The battery of our reception robot slides out backward through a hatch whose sill is 31 mm above the body floor. We need the support that it lies on, 200 a year.

Datum: the floor's top face, at the middle of your four M4 fixing points, which are at (±55, ±131); +y points to the hatch. The pack is 100 wide, 190 long and 76 high, weighs 2.8 kg, and is centred at y = 15 with its underside at z = 35. A strap over it is held by M4 screws at (±66, −20) and (±66, 50). Two stop angles in front of it take M4 screws from below at (±30, −93) and (±30, −105). Two more angles, for the bar behind it, take them at (±63, 88.5) and (±63, 100.5). Indoors and dry; staff will drag packs across it for years.

The pack has to lie just above the sill, so that it slides out without being lifted. A hat section does that in one bent piece: a flat top at 35 mm, two legs, and feet turned outward where a driver reaches their screws.

I take 2 mm aluminium 5052-H32, which bends well, laser cut and then anodised against wear. The top is 152 wide, so the strap's screws at ±66 still have 7 mm of metal outside their holes. The legs stand about 236 apart, beyond all the angles' screws.

The load is small. With the pack's 27 N taken at mid-span, the moment is 27 × 236 / 4 = 1,600 N mm. Over a net width of 141 that gives about 17 MPa.

The strap's holes take press nuts, because 2 mm is too thin for an M4 thread that gets undone. The angles' holes are plain, since their screws come up from below into the angles. The feet's corners are rounded to 5 mm.

The part in build123d (millimetres):

```python
"""Battery tray. A plinth that lifts the pack to the sill of the hatch.

The origin is the brief's datum, but the axes are turned: here +x points to the hatch, and +y to the brief's -x."""

import math
from build123d import *

WALL = 3
SKIRT_Z = 25
PLATE_T = 3
SHEET_T = 2
BASE_Z, DECK_Z, FLOOR_Z, SHELF_Z, TOP_Z = SKIRT_Z + WALL, 165, 218, 390, 757
BASE_TOP, DECK_TOP, FLOOR_TOP, SHELF_TOP, TOP_TOP = (z + PLATE_T for z in (BASE_Z, DECK_Z, FLOOR_Z, SHELF_Z, TOP_Z))
ANGLE_FOOT_HOLES = (13, 25)
BATTERY = (100, 190, 76)
BATTERY_Y = 50
BATTERY_Z = 256
TRAY_Y = 35
TRAY_IN = 118
TRAY_OUT = 140
TRAY_HALF = 76
STOP_ANGLE_X = 30
BAR_ANGLE_X = 63
PAD_FITTED = 3.5
BAR_Y = BATTERY_Y + BATTERY[1] / 2 + PAD_FITTED
CLEAR = {3: 3.4, 4: 4.5, 5: 5.5, 6: 6.6}
CLINCH = {4: (5.4, 7.9, 2), 5: (6.4, 8.7, 2)}  # hole, body, height
BACK = (0, 1, 0)


def pair(*points):
    return [(side * x, y) for x, y in points for side in (1, -1)]


def four(x, y):
    return pair((x, -y), (x, y))


def above(stands, feet, t=0):
    return [stand * Pos(x, y, t) for stand in stands for x, y in feet]


STRAP_FEET, TRAY_FEET = four(66, 35), four(131, 55)
TRAY, PACK = Pos(0, TRAY_Y, FLOOR_TOP) * Rot(0, 0, 90), Pos(0, BATTERY_Y, BATTERY_Z)
BATTERY_ANGLES = [Pos(x, y, BATTERY_Z) * Rot(0, 0, 90) for x, y in pair((STOP_ANGLE_X, BATTERY_Y - BATTERY[1] / 2), (BAR_ANGLE_X, BAR_Y))]
ANGLE_FEET = [(-x, 0) for x in ANGLE_FOOT_HOLES]


def outline(points):
    """A face through corners (x, y) or (x, y, radius)."""
    marks, edges = [], []
    for a, p, b in zip(points[-1:] + points[:-1], points, points[1:] + points[:1]):
        c, r = Vector(*p[:2]), p[2] if len(p) > 2 else 0
        u, v = (Vector(*a[:2]) - c).normalized(), (Vector(*b[:2]) - c).normalized()
        half = math.radians(u.get_angle(v)) / 2
        marks.append([c + u * (r / math.tan(half)), c + (u + v).normalized() * (r / math.sin(half) - r), c + v * (r / math.tan(half))] if r else [c])
    for m, n in zip(marks, marks[1:] + marks[:1]):
        edges += [Edge.make_three_point_arc(*m)] if len(m) > 1 else []
        edges += [Edge.make_line(m[-1], n[0])] if (m[-1] - n[0]).length > 1e-6 else []
    face = Face(Wire(edges))
    return face if face.normal_at().Z > 0 else -face


def both(half):
    return half + [(-p[0], *p[1:]) for p in half[::-1] if p[0]]


def bosses(places, d, z0, z1, mode=Mode.ADD):
    with Locations(*places), Locations((0, 0, (z0 + z1) / 2)):
        Cylinder(d / 2, abs(z1 - z0), mode=mode)


def holes(places, d, z0=-1, z1=PLATE_T + 1):
    bosses(places, d, z0, z1, Mode.SUBTRACT)


def across(section, y0, y1, mode=Mode.ADD):
    """A section in x and z, extruded along y."""
    extrude(Pos(0, y0, 0) * (Plane.XZ * outline(section)), y1 - y0, dir=BACK, mode=mode)


def hat_section(inside, outside, high, t):
    return both([(inside, high, t), (inside, 0, 2 * t), (outside, 0), (outside, t), (inside + t, t, t), (inside + t, high + t, 2 * t)])


def bent_hat(part, inside, outside, high, half, t):
    across(hat_section(inside, outside, high, t), -half, half)
    fillet([e for e in part.edges().filter_by(Axis.Z) if abs(e.center().X) > outside - 1], 5)


top = BATTERY_Z - FLOOR_TOP
on_top = lambda stands, feet: [TRAY.inverse() * place for place in above(stands, feet)]
with BuildPart() as p:
    bent_hat(p, TRAY_IN, TRAY_OUT, top - SHEET_T, TRAY_HALF, SHEET_T)
    holes(TRAY_FEET, CLEAR[5])
    holes(on_top(BATTERY_ANGLES, ANGLE_FEET), CLEAR[4], -SHEET_T, 0)
    holes(on_top([PACK], STRAP_FEET), CLINCH[4][0], -SHEET_T, 0)

result = p.part
```
